This foot joins one leg of a boat's sunshade frame to the deck. The leg is an aluminium tube, 42 mm in diameter with a 5 mm wall, standing upright on the middle of the foot; water that runs down inside it must get out without creeping under the foot. The deck has a reinforced strip 100 mm wide and takes M6 countersunk screws to ISO 10642, driven from above beside the leg. A sideways pull on the frame puts about 510 Nm into the foot, tipping it across the strip. It lives in salt spray and under bare feet, and 2000 are needed a year.

The 510 Nm tips the foot about its long edge, so width counts. At 75 mm wide, with screw rows 36 mm apart, the far screws pull about 4 kN each, against roughly 9 kN of proof load for a stainless M6.

I mill it from 12.7 mm 6061-T6 plate, which welds to the leg. The screws pull on the ends of the plate, which bends beside the tube at about 85 MPa; welded 6061 yields at about 105.

The plate is 150 mm long with the holes 104 mm apart. That leaves 27 mm between the tube and each countersink for the weld bead and the driver. Corners of 20 mm and a 2 mm top chamfer spare toes.

An 8 mm sump under the leg meets a 6 mm hole that leaves through the long edge, above the underside. The holes are milled first, so that they can hold the plate while its outline is cut.

CAD program (FreeCAD, mm):

```python
"""Foot."""

import FreeCAD as App
import Part
from FreeCAD import Vector

VENT_D = 6  # the drain, which lets spray and the anodising baths out of the leg
FOOT_L, FOOT_W, FOOT_T, FOOT_R, FOOT_CHAMFER = 150, 75, 12.7, 20, 2
DECK_PITCH, DECK_HOLE, DECK_SINK = (104, 36), 6.6, 13.5  # for ISO 10642 M6 deck screws, pattern
SUMP_D, SUMP_H = 8, 10  # under the leg; it drains through the edge, above the bedding

foot_drain = Part.makeCylinder(VENT_D / 2, FOOT_W, Vector(0, 0, FOOT_T / 2), Vector(0, 1, 0))

foot = Part.makeBox(FOOT_L, FOOT_W, FOOT_T, Vector(-FOOT_L / 2, -FOOT_W / 2, 0))
corners = [e for e in foot.Edges if e.BoundBox.ZLength > FOOT_T / 2]
foot = foot.makeFillet(FOOT_R, corners)
top = max(foot.Faces, key=lambda f: f.CenterOfMass.z)
foot = foot.makeChamfer(FOOT_CHAMFER, top.Edges)

foot = foot.cut(Part.makeCylinder(SUMP_D / 2, SUMP_H, Vector(0, 0, FOOT_T - SUMP_H)))

sink_h = (DECK_SINK - DECK_HOLE) / 2  # 90 degree countersink
for x in (-DECK_PITCH[0] / 2, DECK_PITCH[0] / 2):
    for y in (-DECK_PITCH[1] / 2, DECK_PITCH[1] / 2):
        foot = foot.cut(Part.makeCylinder(DECK_HOLE / 2, FOOT_T, Vector(x, y, 0)))
        foot = foot.cut(
            Part.makeCone(DECK_HOLE / 2, DECK_SINK / 2, sink_h, Vector(x, y, FOOT_T - sink_h))
        )

foot = foot.cut(foot_drain)

result = foot
Part.show(result)
```
